This pin is the positive half of a miniature flat-pin thermocouple plug (ASTM E1684), fixed to the end of a wire. Datum: the wire's end, which is level with the socket's face when plugged in.

- The pin is 2.4 mm wide and 0.8 mm thick, and enters the socket by 12.0 mm.
- The socket's slot ends in two converging cheeks that stop the pin by its nose.
- The wire is the nickel-chromium (positive) leg of a Type K thermocouple, 1.3 mm in diameter and straight for 8.5 mm behind the datum. The pin is spot welded to its side.

A spring in the socket presses on the pin with 5 N, and pulling the socket off drags it with 4 N. The pin is plugged by hand, often without a clear view. It stays on during 450 °C bakes. The metal must match the wire's. Annual quantity 5,000.

Width, thickness and reach are set by the connector; what remains is how the blade starts, stops and holds on. I blank it from 0.8 mm strip of the wire's own alloy, Type K positive (about 90% nickel and 10% chromium), so that the joint adds no thermocouple of its own. Common nichrome, with 20% chromium, would add one. Strip of the right thickness needs no further work on its faces.

The blade is 19.5 mm long: 12.0 mm for the socket and 7.5 mm lapping the wire. That uses most of the straight 8.5 mm and keeps the welds off the bend.

The nose has 1.1 mm corner radii with a 0.2 mm flat between them. It finds the slot when offered up off centre, and the same curve meets the cheeks and ends the travel. The corners at the welded end have a 0.3 mm radius.

The part in build123d (millimetres):

```python
"""Positive blade. x runs from its welded end to its nose; the datum, the wire's end, is at x = 7.5."""

from build123d import *

BLADE_T = 0.8
BLADE_IN = 12.0
BLADE_W = {"Positive": 2.4, "Negative": 3.2}
BLADE_LAP, TIP_FLAT, STRIP_R = 7.5, 0.2, 0.3
WAIST_AT, WAIST_R, WAIST_DEPTH = 5.0, 6.0, 0.35
FROM_LEFT = (Align.MIN, Align.CENTER)


def shank(pole, length):
    """The round-nosed strip of a blade; a waist marks the negative alloy."""
    with BuildSketch(mode=Mode.PRIVATE) as strip:
        Rectangle(length, BLADE_W[pole], align=FROM_LEFT)
        fillet(strip.vertices().group_by(Axis.X)[-1], (BLADE_W[pole] - TIP_FLAT) / 2)
        if pole == "Negative":
            with Locations((length - WAIST_AT, 0)), GridLocations(0, BLADE_W[pole] + 2 * (WAIST_R - WAIST_DEPTH), 1, 2):
                Circle(WAIST_R, mode=Mode.SUBTRACT)
    return strip.sketch


pole = "Positive"

with BuildPart() as blade:
    with BuildSketch() as flat:
        add(shank(pole, BLADE_LAP + BLADE_IN))
        fillet(flat.vertices().group_by(Axis.X)[0], STRIP_R)
    extrude(amount=BLADE_T)

result = blade.part
```
